Design the piece that ties a ball nut to the lift frame of a wafer cassette elevator. Datum: the screw's axis, with z = 0 on the upper face of the nut's flange; y points to the rear.

- Nut: body 24 mm in diameter, rising 30 mm above the flange. The flange is 10 mm thick, with four 4.5 mm holes on a 32 mm circle at 30, 150, 210 and 330° from x. The nut must be free to shift 0.25 mm each way before it is tightened.
- Lift frame: a 15 mm plate whose rear face is at y = -45.
- Between them stands a fixed plate, y -34 to -19, with a slot 54 mm wide.
- Two rubber bumpers, 15 mm in diameter, hang at x ±20, y 0, with their faces at z = 39. The piece must meet them after 3 mm of overtravel.

Thrust peaks at 530 N, up or down. We need 150 a year.

The thrust acts 45 mm behind the frame, so the joint there carries 530 × 45 = 23.9 N m. A solid block takes this easily, and I mill it from aluminium to keep the moving mass low.

It is 48 mm wide, which leaves 3 mm a side in the slot, and 36 mm high, which puts its top 3 mm under the bumpers. The 24.6 mm bore gives the nut 0.3 mm all round, more than the play of its screws.

Four M4 threads in the front face, at x ±15 and heights of 10 and 26 mm, take screws through the frame. Under peak thrust the harder-loaded pair pulls about 400 N a screw. Four more M4 threads in the underside take the flange.

The nut's seat and the front face must be square to each other, or the nut would bind on the screw. They are cut in one set-up.

The model, in FreeCAD:

```python
"""Nut bracket."""

import math
import FreeCAD as App
import Part
from FreeCAD import Vector

DOWN, FRONT = Vector(0, 0, -1), Vector(0, -1, 0)
SIDES = (-1, 1)
PITCH = {3: 0.5, 4: 0.7, 5: 0.8, 6: 1, 8: 1.25}
overtravel = 3
edge_break = 0.5
column_top = 435
bumper_h = 20
axis_y = 105
nut_z = 376
flange_t = 10
flange_circle = 32
nut_bracket_w, nut_bracket_back, nut_bracket_corner, nut_bracket_bore = 48, 123, 5, 24.6  # the bore leaves the nut all the play of its screws, 0.25 each way
nut_bracket_screw_x, nut_bracket_screw_zs = 15, (386, 402)
nut_bracket_h = column_top - bumper_h - overtravel - nut_z
frame_t, frame_y = 15, 45
frame_back = frame_y + frame_t
nut_at = Vector(0, axis_y, nut_z)


def circle_of(y, z, diameter, angles):
    return [Vector(diameter / 2 * math.cos(math.radians(a)), y + diameter / 2 * math.sin(math.radians(a)), z) for a in angles]


# The places lie on the tapped face and the ways point toward the heads; grip lies under a head.
screws = {  # m, length, way, places, grip
    "Ball nut screw": (4, 20, DOWN, circle_of(axis_y, nut_z, flange_circle, (30, 150, 210, 330)), flange_t),
    "Nut bracket screw": (4, 20, FRONT, [Vector(s * nut_bracket_screw_x, frame_back, z) for s in SIDES for z in nut_bracket_screw_zs], 10.5),
}


def thread_depth(m, engaged):
    return math.ceil(engaged + 1.5 * PITCH[m])


def tap(m, engaged, place, way):
    """A blind tapped hole from place, against way, drilled three pitches past its thread."""
    depth = thread_depth(m, engaged)
    thread = Part.makeCylinder(m / 2, depth, place, -way)
    drill = Part.makeCylinder(round(m - PITCH[m], 1) / 2, 3 * PITCH[m], place - way * depth, -way)
    return [thread, drill]


x, front, back = nut_bracket_w / 2, frame_back - axis_y, nut_bracket_back - axis_y
outline = Part.makePolygon([
    Vector(-x, front, 0),
    Vector(x, front, 0),
    Vector(x, back - nut_bracket_corner, 0),
    Vector(x - nut_bracket_corner, back, 0),
    Vector(-x + nut_bracket_corner, back, 0),
    Vector(-x, back - nut_bracket_corner, 0),
    Vector(-x, front, 0),
])
part = Part.Face(outline).extrude(Vector(0, 0, nut_bracket_h))

bore_r = nut_bracket_bore / 2
part = part.cut(Part.makeCylinder(bore_r, nut_bracket_h))
part = part.cut(Part.makeCone(bore_r + edge_break, bore_r, edge_break))

for m, length, way, places, grip in screws.values():
    for place in places:
        for hole in tap(m, length - grip, place - nut_at, way):
            part = part.cut(hole)

result = part.removeSplitter()
Part.show(result)
```
